Please design the battery holder of a small quadcopter. Datum: the frame plate's top face, and the centre of a 20 mm square of four 1.6 mm screw holes in it.

The pack measures 24 x 44 x 8 mm, weighs 14 g, and goes in and out from behind without tools. A 2 mm foam pad at its front, squeezed to 1.4 mm, takes up play. In a crash the pack pushes with 14 N in any direction.

Below it, a circuit board hangs in four grommets over the screw holes: 3 mm bore, 5.5 mm tall, to be squeezed to 5 mm, standing on the plate. Your part also locates and retains these. The 1.4 x 8 mm tapping screws come up through the 2 mm plate. Elsewhere keep the first 9 mm above the plate free. A 0.8 mm aerial wire runs rearward 12.7 mm up, 6 mm to one side of the middle, and needs support from 16 mm behind centre.

Propeller discs of 27.5 mm radius turn 42 mm to each side, 30 mm behind and 41 mm ahead of centre; stay out of them in plan. Above, 30 mm is free. Yearly need: 30,000.

A tray on four pillars does all of this in one PA6 moulding, except that the aerial also needs a drop of glue.

Each pillar narrows to a 3 mm spigot that passes through its grommet and stands on the plate, so the screw clamps the spigot while the shoulder above retains the grommet and squeezes it by only 0.5 mm. The screw reaches 6 mm into a 6.6 mm pilot hole.

The tray is 26.6 mm wide and stays 2.1 mm outside the propeller discs in plan. Four claws overlap the pack's corners by 1.5 mm and take 3.5 N each. Windows in the floor below them let the mould form them without side cores.

The latch is a tongue of the floor, 7 mm wide and 1.6 mm thick, bending over 16.8 mm. To let the pack pass it dips 2 mm, a strain of 1.5 x 1.6 x 2 / 16.8² = 1.7%, which nylon stands repeatedly. Its face toward the pack is square, its back is a ramp, and a tab at the end takes the finger.

A channel under the floor guides the aerial. It is open below and 1 mm wide, so a drop of glue must hold the 0.8 mm wire in it.

The model, in build123d:

```python
"""Battery deck. The brief's datum lies at (0, 5.5, 11.8) here; the rear is toward +y."""

import functools
import math
from build123d import *

UP = (Align.CENTER, Align.CENTER, Align.MIN)
DOWN = (Align.CENTER, Align.CENTER, Align.MAX)
DRAFT, FINE_DRAFT = 1, 0.6
SHUT_OFF = 3  # lean of an edge along which a mould's halves close on each other
FRAME_Z = 9.8
FRAME_T = 2
FRAME_TOP = FRAME_Z + FRAME_T
STACK_Y, STACK_PITCH = 5.5, 20  # 20 x 20 flight-controller pattern
STACK = [(i * STACK_PITCH / 2, j * STACK_PITCH / 2) for j in (-1, 1) for i in (-1, 1)]
FC_T = 1
DAMPER_BORE = 3
DAMPER_UNDER = 2.5
DAMPER_OVER = 1.5
DAMPER_H = DAMPER_UNDER + FC_T + DAMPER_OVER
PILLAR_D = 4.8
PILLAR_CORE_D = 2.8
PILLAR_PILOT_D = 1.1
PILLAR_PILOT_L = 6.6
BATTERY_W, BATTERY_L, BATTERY_T = 24, 44, 8
DECK_W, DECK_FRONT, DECK_BACK, DECK_Z, DECK_T, DECK_RIM, DECK_PLAY = 26.6, -18.6, 28.5, 25, 1, 33.2, 0.2  # the tray round the pack
CLAW_X, CLAW_L, CLAW_T = 10.3, 6, 0.9  # a claw over each of the pack's corners
DECK_WINDOW = (-4.5, 12, 16)  # y, width, length
PAD_T = 2
PAD_SQUEEZE = 0.6
BATTERY_Z, BATTERY_BACK = DECK_Z + DECK_T, DECK_FRONT + DECK_T + PAD_T - PAD_SQUEEZE + BATTERY_L
LATCH_ROOT = 11
LATCH_W = 7
LATCH_T = 1.6
LATCH_SLIT = 1
LATCH_H = 2
LATCH_RAMP = 4
LATCH_TAB = 2.5
AERIAL_HOLE = 1
FC_AERIAL_AT = (-6, 13.5)
CHANNEL_Y, CHANNEL_WALL, CHANNEL_H = (21.5, 35), 0.8, 1.3  # under the deck, for the aerial


def lean(height, angle=DRAFT):
    return height * math.tan(math.radians(angle))


def claw_windows():
    """Open the floor under each claw, so that the claw needs no side core. The sides that touch no wall lean."""
    height = DECK_T + BATTERY_T + DECK_PLAY
    draft, slope = lean(height, FINE_DRAFT), lean(height, SHUT_OFF)
    inner, outer, front = CLAW_X, BATTERY_W / 2 + DECK_PLAY + 0.1, DECK_FRONT + DECK_T - 0.2
    with BuildPart() as windows:
        # first and last y, at the floor and under the claw
        for ends in (((front, DECK_FRONT + CLAW_L + slope), (front + draft, DECK_FRONT + CLAW_L)), ((DECK_BACK - CLAW_L - slope, DECK_BACK), (DECK_BACK - CLAW_L, DECK_BACK - slope))):
            for z, (near, far), (first, last) in zip((DECK_Z, DECK_Z + height), ((inner - slope, outer + draft), (inner, outer)), ends):
                with BuildSketch(Plane.XY.offset(z)):
                    with Locations((near, first)):
                        Rectangle(far - near, last - first, align=Align.MIN)
            loft(ruled=True)
        mirror(about=Plane.YZ)
    return windows.part


@functools.cache
def make_battery_deck():
    """A tray on four pillars. The pack slides in from behind, under the claws, until the latch rises behind it."""
    length, top, shoulder = DECK_BACK - DECK_FRONT, BATTERY_Z + BATTERY_T + DECK_PLAY + CLAW_T, FRAME_TOP + DAMPER_H
    pillars, between = [(x, STACK_Y + y) for x, y in STACK], (DECK_FRONT + DECK_BACK) / 2
    ramp_end, channel_w = BATTERY_BACK + 0.8 + LATCH_RAMP, AERIAL_HOLE + 2 * CHANNEL_WALL
    with BuildPart() as deck:
        with BuildSketch(Plane.XY.offset(DECK_Z)):
            with Locations((0, between)):
                RectangleRounded(DECK_W, length, 0.5)
        extrude(amount=top - DECK_Z, taper=FINE_DRAFT)
        with BuildSketch(Plane.XY.offset(BATTERY_Z)):
            with Locations((0, DECK_FRONT + DECK_T)):
                Rectangle(2 * CLAW_X, length, align=(Align.CENTER, Align.MIN))
            with Locations((0, between)):
                Rectangle(BATTERY_W + 2 * DECK_PLAY, length - 2 * CLAW_L)
        extrude(amount=top - BATTERY_Z, taper=-FINE_DRAFT, mode=Mode.SUBTRACT)
        with Locations((0, between, DECK_RIM)):
            Box(DECK_W, length - 2 * CLAW_L + 0.4, top - DECK_RIM, align=UP, mode=Mode.SUBTRACT)
            Box(2 * CLAW_X + 0.4, length, top - DECK_RIM, align=UP, mode=Mode.SUBTRACT)
        split(bisect_by=Plane((0, DECK_BACK, DECK_Z), z_dir=Vector(0, -1, 0).rotate(Axis.X, SHUT_OFF)))  # the walls' tails lean with the windows
        add(claw_windows(), mode=Mode.SUBTRACT)
        # the latch: square toward the pack, a ramp toward the tail, then a tab for the finger
        with BuildSketch(Plane.XY.offset(DECK_Z)):
            with Locations(*[(side * (LATCH_W + LATCH_SLIT) / 2, LATCH_ROOT + length / 2) for side in (-1, 1)]):
                SlotOverall(length, LATCH_SLIT, rotation=90)
            with Locations((0, DECK_WINDOW[0])):
                RectangleRounded(*DECK_WINDOW[1:], 2)
        extrude(amount=DECK_T, mode=Mode.SUBTRACT)
        with BuildSketch(Plane.YZ):
            Polygon((LATCH_ROOT - 6, DECK_Z), (LATCH_ROOT - 2, BATTERY_Z - LATCH_T), (ramp_end + LATCH_TAB, BATTERY_Z - LATCH_T), (ramp_end + LATCH_TAB, BATTERY_Z), (ramp_end, BATTERY_Z),
                    (BATTERY_BACK + 0.8, BATTERY_Z + LATCH_H), (BATTERY_BACK, BATTERY_Z + LATCH_H), (BATTERY_BACK, DECK_Z), align=None)
        extrude(amount=LATCH_W / 2, both=True)
        # the aerial's channel
        with Locations((FC_AERIAL_AT[0], sum(CHANNEL_Y) / 2, DECK_Z)):
            with Locations((0, 0, DECK_T)):
                Box(channel_w, CHANNEL_Y[1] - CHANNEL_Y[0], DECK_T + CHANNEL_H, align=DOWN)
        with BuildSketch(Plane.XZ.offset(-CHANNEL_Y[0])):
            with Locations((FC_AERIAL_AT[0], DECK_Z - CHANNEL_H)):
                SlotOverall(2 * CHANNEL_H, AERIAL_HOLE, rotation=90)
        extrude(amount=CHANNEL_Y[0] - CHANNEL_Y[1], mode=Mode.SUBTRACT)
        # each pillar's spigot goes through a damper and stands on the frame
        with BuildPart(mode=Mode.PRIVATE) as pillar:
            with BuildSketch(Plane.XZ):
                Polygon((0, FRAME_TOP + PILLAR_PILOT_L), (PILLAR_PILOT_D / 2 - 0.03, FRAME_TOP + PILLAR_PILOT_L), (PILLAR_PILOT_D / 2 + 0.03, FRAME_TOP + 0.2), (PILLAR_PILOT_D / 2 + 0.2, FRAME_TOP),
                        (DAMPER_BORE / 2 - 0.25, FRAME_TOP), (DAMPER_BORE / 2, FRAME_TOP + 0.5), (DAMPER_BORE / 2 + lean(DAMPER_H, FINE_DRAFT), shoulder), (PILLAR_D / 2, shoulder),
                        (PILLAR_D / 2 + lean(DECK_Z - shoulder, FINE_DRAFT), DECK_Z), (0, DECK_Z), align=None)
            revolve(axis=Axis.Z)
        core_depth = BATTERY_Z - FRAME_TOP - PILLAR_PILOT_L - DECK_T
        with Locations(*pillars):
            add(pillar.part)
            with Locations((0, 0, BATTERY_Z)):
                Cone(PILLAR_CORE_D / 2, PILLAR_CORE_D / 2 + lean(core_depth, FINE_DRAFT), core_depth, align=DOWN, mode=Mode.SUBTRACT)
    return deck.part


result = make_battery_deck()
```
